- Removable cover on a carrier's waist, one on each side. It closes two openings in the chassis plate and keeps the electrics' tray from sliding out.
- Datum: station 0, aft positive, and the floor.
- Battery opening: stations −122 to 142, 54 to 315 mm high. Electrics' opening: −175 to 150, 334 to 505 mm high.
- Tapped M5 holes in the chassis: stations −100 and 116 at 43 and 324 mm; −185 and 160 at 360 and 490 mm.
- The tray's rim has M4 nuts at stations −70 and 60, 359 mm high; the tray's place varies a little.
- Keep clear of: a wall at station −195; a side box from station 150 aft, up to 250 mm; the rubbing band on that box, from station 146 aft, 32 to 77 mm high, with a screw head out to station 143.25, 54 mm high and 50 mm outboard of the cover; on the right side, a shaft's retaining plate at stations −166 to −134, 40 to 89 mm high; an arm from station 170 aft, 322 to 372 mm high; a top plate's upper face at 530 mm.
- One person takes it off for service. Dusty air.
- 160 a year.

One flat sheet over both openings means one piece to remove, and flat means the same piece fits either side. It is 2 mm S235, laser-cut; it only keeps out dust and holds the tray from sliding.

The outline is a T because the neighbours differ. The lower part spans stations −132 to 143, which covers the battery opening and stays 2 mm short of the shaft's retaining plate and 3 mm short of the side box's rubbing band. The screw head on that band leaves only 0.25 mm as the cover comes straight off, so shift it 1 mm forward first, once its screws are out. Above 316 mm it widens to −193 and 168, to reach the outer screws, and leaves 2 mm to the wall and 2 mm to the arm.

Eight M5 screws hold it to the chassis. The tray's two M4 screws also get 5.5 mm holes, so the tray needn't line up exactly. Corners are rounded to 6 mm, and the edges get a 0.3 mm chamfer at the bench because hands hold them at each service.

CAD program (CadQuery, mm):

```python
"""Battery cover. Closes the battery's bay and the electrics' room on each side, and holds the drive tray by its rim.

Drawn lying flat: the sketch's x is the station and its y the height over the floor, which the screw lists call y and z.
"""

import cadquery as cq

CLEAR = {3: 3.4, 4: 4.5, 5: 5.5, 6: 6.6, 8: 9, 10: 11}  # clearance holes, ISO 273
EDGE_BREAK = 0.3  # chamfer on the cut edges that a hand meets, made at the bench on pieces too large to tumble
CABINET_Z = 340
COVER_T = 2
BAY_COVER = [(-132, 34), (143, 34), (143, 316), (168, 316), (168, 515), (-193, 515), (-193, 316), (-132, 316)]
BAY_COVER_SCREWS = [(y, z) for y in (-100, 116) for z in (43, 324)] + [(y, z) for y in (-185, 160) for z in (360, 490)]
TRAY_SCREWS = [(y, CABINET_Z + 19) for y in (-70, 60)]  # through each battery cover into the tray's rim

as_cut = False

cover = cq.Workplane("XY").polyline(BAY_COVER).close().extrude(COVER_T).edges("|Z").fillet(6)
if not as_cut:
    cover = cover.faces("|Z").edges().chamfer(EDGE_BREAK)
cover = cover.pushPoints(BAY_COVER_SCREWS + TRAY_SCREWS).circle(CLEAR[5] / 2).cutThruAll()

result = cover
```
